The lower bunk of a children's bed lies just above the floor and needs a closed head end, which also keeps the two head posts from leaning sideways.

Heights are from the floor, widths from the panel's centreline.
- Posts: faces 860 apart. They have 8 mm dowel holes at 128 and 320, taking 10 of a 30 mm dowel, and clearance holes for 7 mm screws at 64 and 384. The screws reach 35 into the panel.
- Beam bracket on the bed side: 4 mm screws at ±16, height 20, and at ±48, heights 13 and 28, entering 12. It may bring 1,200 N.
- Slat tops at 42, mattress up to 150 thick.
- The next rail above starts at 886.
- Pillows, heads and hands touch it; it should look finished from the bed.
- 2,000 a year.

One painted MDF sheet, 860 x 450 x 15, closes the end and braces the posts. A frame with rails would need more joints to do both. It stands on the floor, so the beam's load goes straight down. At 450 it rises 258 above a 150 mm mattress, enough to hold a pillow.

The 12 mm bracket pilots decide the least thickness; 15 leaves 3 behind them. Each side edge has two 8 mm dowel holes, 20 deep, and two 5 mm pilots, 42 deep, all on the middle plane. The dowels locate the panel and the screws pull the posts against it. The dowel holes leave only 3.5 mm of MDF on either side, and a 7 mm screw in such an edge may split it, so that joint is to be tested.

Three vee grooves, 2.5 deep, cross the bed side for looks. The edges of both faces are rounded to 1.5 mm. The sheet is sawn, then drilled, grooved and eased on the router, edge-bored and painted.

The model, in CadQuery:

```python
"""Headboard."""

import cadquery as cq

SPAN_Y = 860
SHEET = 15
SHEET_EASE = 1.5
DECK_Z = (3, 886)                       # undersides of the side rails
HEADBOARD_H, GROOVE_Z, GROOVE_DEPTH = 450, (100, 220, 340), 2.5
HEAD_SCREW_Z = (64, 384)
HEAD_DOWEL_Z = (128, 320)
TAB_HOLES = [(-16, 17), (16, 17)]
EAR_HOLES = [(y, z) for y in (-48, 48) for z in (10, 25)]
PILOT_7 = 5
PILOT_7_DEPTH = 42
PILOT_4 = 2.6
SHEET_PILOT_DEPTH = 12
SHEET_DOWEL, SHEET_DOWEL_L, IN_FACE = 8, 30, 10
BOTH = (-1, 1)
IN_EDGE = SHEET_DOWEL_L - IN_FACE


def bore_sheet_edge(panel, s, dowel_z, screw_z):
    """Dowel holes and pilots in one side edge of the panel"""
    edge = cq.Workplane("XZ", origin=(0, s * SPAN_Y / 2, 0))
    dowels = edge.pushPoints([(0, z) for z in dowel_z]).circle(SHEET_DOWEL / 2).extrude(s * IN_EDGE)
    screws = edge.pushPoints([(0, z) for z in screw_z]).circle(PILOT_7 / 2).extrude(s * PILOT_7_DEPTH)
    return panel.cut(dowels).cut(screws)


def bore_end_panel(panel, dowel_z, screw_z):
    """The holes of a panel between two posts, with the lower bracket's pilots on the bed's side"""
    for s in BOTH:
        panel = bore_sheet_edge(panel, s, dowel_z, screw_z)
    pilots = (
        cq.Workplane("YZ", origin=(SHEET / 2, 0, DECK_Z[0]))
        .pushPoints(TAB_HOLES + EAR_HOLES)
        .circle(PILOT_4 / 2)
        .extrude(-SHEET_PILOT_DEPTH)
    )
    return panel.cut(pilots)


board = (
    cq.Workplane("XY")
    .box(SHEET, SPAN_Y, HEADBOARD_H, centered=(True, True, False))
    .faces("|X")
    .edges()
    .fillet(SHEET_EASE)
)
board = bore_end_panel(board, HEAD_DOWEL_Z, HEAD_SCREW_Z)

# vee grooves
grooves = (
    cq.Workplane("XZ")
    .pushPoints([(SHEET / 2, z) for z in GROOVE_Z])
    .polygon(4, 2 * GROOVE_DEPTH)
    .extrude(SPAN_Y / 2, both=True)
)

result = board.cut(grooves)
```
